In a robot's wrist joint a thin tube for cables turns with the output, up to half a turn each way, and its free end needs steadying above the circuit board. The support is yours to design; we use 600 a year.

Datum: the tube's axis and the board's upper face. Three standoffs with M3 threads stand 15 mm high on a 68 mm circle, at 60, 180 and 300°. The tube runs in a bought plastic bush that snaps into a 17 mm hole in 1.5 mm sheet.

Leads rise from the board round 0° and 240°, 22 to 26 mm from the axis. At 135° the motor's plug stands 18 mm high; it is 29 mm long across that direction and centred at radius 31 mm. The brake's lead, 2 mm thick, rises from its plug at 286°, 24 mm from the axis; it leaves the plug 10 mm above the board. All of these must stay free, and a hand must be able to unplug them.

The load is only the tube's wobble. The joint is sealed and dry.

The motor's plug reaches 18 mm, higher than the standoffs, so a full disc can't lie on them. A spider with three arms can: the leads and the motor's plug come up between its arms and can be pulled without taking it off. The brake's lead would pass a full arm at 300° with only 0.3 mm to spare, and its plug would catch under that arm. So this arm has no slot and is cut back by 2.5 mm on the side toward the lead, from 18 to 29 mm from the axis; that leaves 3.8 mm beside the lead's middle, room for a plug up to 7.6 mm wide, and the same 6.5 mm of metal as at a slot. The standoffs take the plate any way round, so the fitter turns this notch to the brake's lead.

The bush asks for 1.5 mm sheet, and that is stiff enough for a load this small. I choose 5052 aluminium, laser-cut and tumbled so that no edge chafes a lead. It needs no bending.

The hub leaves 5 mm of metal round the 17 mm hole. Each arm is 9 mm wide, which gives 2.8 mm on either side of its 3.4 mm screw hole. The arms meet the hub with 3 mm radii. The arms at 60 and 180° also have a slot each, 6 x 2.5 mm, 23 mm from the axis.

The part in build123d (millimetres):

```python
"""Small cable plate. z is 0 on its underside, 15 mm above the board's upper face."""

import math
from types import SimpleNamespace as Sizes
from typing import NamedTuple
from build123d import *

CLEAR = {3: 3.4, 4: 4.5, 5: 5.5, 6: 6.6, 8: 9, 10: 11, 16: 17.5}


class Bolts(NamedTuple):
    """A ring of screws: thread, count, circle, angle of the first, screw length, depth of the tapped hole."""
    m: int
    count: int
    pcd: float
    start: float
    length: float
    depth: float

    @property
    def angles(self):
        return [self.start + k * 360 / self.count for k in range(self.count)]

    @property
    def points(self):
        return [polar(self.pcd / 2, a) for a in self.angles]


def polar(r, angle):
    return r * math.cos(math.radians(angle)), r * math.sin(math.radians(angle))


JOINT_GAP = 2  # between a housing's rim and the link that it drives
BOARD_T, PLATE_T, BOARD_POST = 1.6, 1.5, 10
RING_T, READ_HEAD, READ_GAP = 6, (6, 10, 3), 0.5  # encoders; each ring stands on a turned shoulder, which gives the gap
RING_FLAT = 0.4
WAVE = 1.5
LIP = 1.5
INNER_PORT_ANGLE = 240  # the cables from the tube come down to the board here; those from the side port at 0
WRIST_BOARD = Sizes(name="Wrist", d=80, edge=38.5, hole=19, posts=Bolts(3, 3, 68, 60, 6, 7), post=15, motor_track=21, output_track=13.5,
                    notch=(10, 14), brake_notch=(6, 8), outer_port=(22, -7, -2, 9.5), inner_port=(24, -9.5, -4.5, 7), switches=(14.8, 22.2, 10.4),
                    phases=(31.2, 10.4), motor_socket=(7, 29, 8), phase_step=2.5, brake_lead=35, brake_socket=(24, 286), socket_h=10)
CLAMP_R = 25
CLAMP_SCREW_Y = 17
CLAMP_LEADS = {"Large": ((9, 6.5), (-3, 6.5), (-10.5, 4.5)), "Medium": ((5, 3), (0, 3), (-5, 3))}
CLAMP_SCREWS = [(CLAMP_R, k * CLAMP_SCREW_Y) for k in (-1, 1)]
CLINCH_NUT = (6.3, 1.5, 4.25)  # M3: diameter, height, shank
HEAT_SPACER = 3
HEAT_PAD_GAP = 3.4


def joint_size(**sizes):
    """A joint's sizes, with the heights that follow from them."""
    s = Sizes(**sizes)
    s.stack_end = s.stack_z + s.stack
    s.bearing_z = s.stack_end + s.overhang + 3
    s.bearing_end = s.bearing_z + s.bearing[2]
    s.case_end = s.bearing_end + WAVE + LIP
    s.lip_bore = (s.bearing[0] + s.bearing[1]) / 2 + 2
    s.brake_end = s.case_end + s.brake_l
    s.ring_z = s.brake_end + READ_GAP
    s.shaft_start, s.shaft_end = s.body_l + 2, s.ring_z + RING_T
    s.board_z = s.brake_end + BOARD_POST
    s.board_top = s.board_z + BOARD_T
    s.output_ring_z = s.board_top + READ_HEAD[2] + READ_GAP
    s.tube_seat, s.tube_journal = s.tube[0] - 2, s.tube[0] - 3
    s.tube_flat, s.shaft_flat = s.tube_seat / 2 - RING_FLAT, s.shaft_seat / 2 - RING_FLAT
    s.pull_holes = Bolts(3, 2, s.tube_seat + 6, 90, 0, RING_T)
    s.hold_seat = s.case_flange - 0.5 - s.hold_bolts.length
    s.plate_z = s.board_top + s.board.post
    s.block_h = s.back + s.cover - s.skin - HEAT_PAD_GAP - s.board_top - HEAT_SPACER
    s.tube_end = s.plate_z + PLATE_T + 1
    s.link_z = s.rim - JOINT_GAP
    s.seal_z = s.rim + s.seal[2]
    s.flange_bore = (s.flange_d + s.seal[1]) / 2
    s.ring_end = s.case_flange + s.seat_ring
    s.out_seat = s.out_z - s.link_z
    s.lead_r = (s.motor_d + s.stator_bore) / 4
    return s


SMALL = joint_size(
    name="Small", od=105, rim=-25, back=121, cover=8, edge=2, ribs=(5, 8, 4, 2.5),
    cover_bolts=Bolts(3, 4, 98, 45, 10, 7.5), cover_seat=4.5, grooved_cover=True,
    wall=6, mouth=91, skin=2.5, seat_ring=14, seal=(80, 95, 5),
    flange_d=93, flange_t=7, body_d=72, body_l=25.5, out_z=-19, out_d=62, in_d=32, in_z=31.5, in_bore=19,  # reducer
    flange_bolts=Bolts(3, 12, 86, 15, 20, 10.5), out_bolts=Bolts(4, 8, 51, 0, 16, 10), in_bolts=Bolts(3, 6, 24.5, 0, 8, 6.5),
    flange_pin=3, out_pin=(3, 13), out_slot=5, out_grip=8,
    motor_d=70, stack=18, stack_z=35, overhang=5, stator_bore=51, rotor_bore=40, motor_rim=2, slots=18, poles=20, lead_hole=6,
    case_d=78, case_flange=4, bearing=(35, 47, 7), shaft_bore=30.5, shaft_flange=3, hub_d=34.5, flat=16.65, lead_way=41,
    brake_d=76, brake_l=17, brake_bolts=Bolts(3, 3, 62, 15, 25, 9), tube=(17, 12), tube_head=20, board=WRIST_BOARD,
    waves=4, wave_free=2.7,
    shaft_seat=33, hold_bolts=Bolts(3, 2, 85, 90, 10, 4))
DOWN = (Align.CENTER, Align.CENTER, Align.MAX)


def outline(points, plane=Plane.XY):
    """A polygon. A third number at a corner is its chamfer, or its radius if negative."""
    with BuildSketch() as sketch:
        Polygon(*[p[:2] for p in points], align=None)
        for x, y, size in (p for p in points if len(p) == 3):
            corner = sketch.vertices().sort_by_distance((x, y, 0))[0]
            chamfer(corner, size) if size > 0 else fillet(corner, -size)
    return plane * sketch.sketch


def on(plane, points):
    return [plane.location * Pos(*p) for p in points]


def top_face(z):
    return Plane.XY.offset(z)


def drill(places, d, depth):
    with Locations(*places):
        Cylinder(d / 2, depth, align=DOWN, mode=Mode.SUBTRACT)


def clamp_holes(s):
    return [tuple(Vector(p).rotate(Axis.Z, INNER_PORT_ANGLE))[:2] for p in CLAMP_SCREWS if s.name in CLAMP_LEADS]


s = SMALL

posts, hub = s.board.posts, s.tube[0] / 2 + 5
with BuildPart() as plate:
    with BuildSketch() as spider:
        Circle(hub)
        with PolarLocations(posts.pcd / 4, posts.count, posts.start):
            SlotCenterToCenter(posts.pcd / 2, 9)
        if clamp_holes(s):
            x, y = CLAMP_R + 5.5, CLAMP_SCREW_Y + 5.5
            add(outline([(0, 0), (x / 2 - 2, -y), (x, -y, -3), (x, y, -3), (x / 2 - 2, y)]), rotation=INNER_PORT_ANGLE)
        fillet([v for v in spider.vertices() if abs(v.center().length - hub) < 0.01], 3)
        Circle(s.tube[0] / 2, mode=Mode.SUBTRACT)
        with Locations(*posts.points):
            Circle(CLEAR[posts.m] / 2, mode=Mode.SUBTRACT)
        with Locations(*[Rot(0, 0, angle) * Pos(posts.pcd / 2 - 11, 0) for angle in posts.angles[:2]]):
            SlotOverall(6, 2.5, mode=Mode.SUBTRACT)
        with Locations(Rot(0, 0, posts.angles[2]) * Pos(23.5, -4.5)):  # the brake's plug comes up past this arm
            RectangleRounded(11, 5, 1, mode=Mode.SUBTRACT)
    extrude(amount=PLATE_T)
    if clamp_holes(s):
        drill(on(top_face(PLATE_T), clamp_holes(s)), CLINCH_NUT[2], PLATE_T)

result = plate.part
```
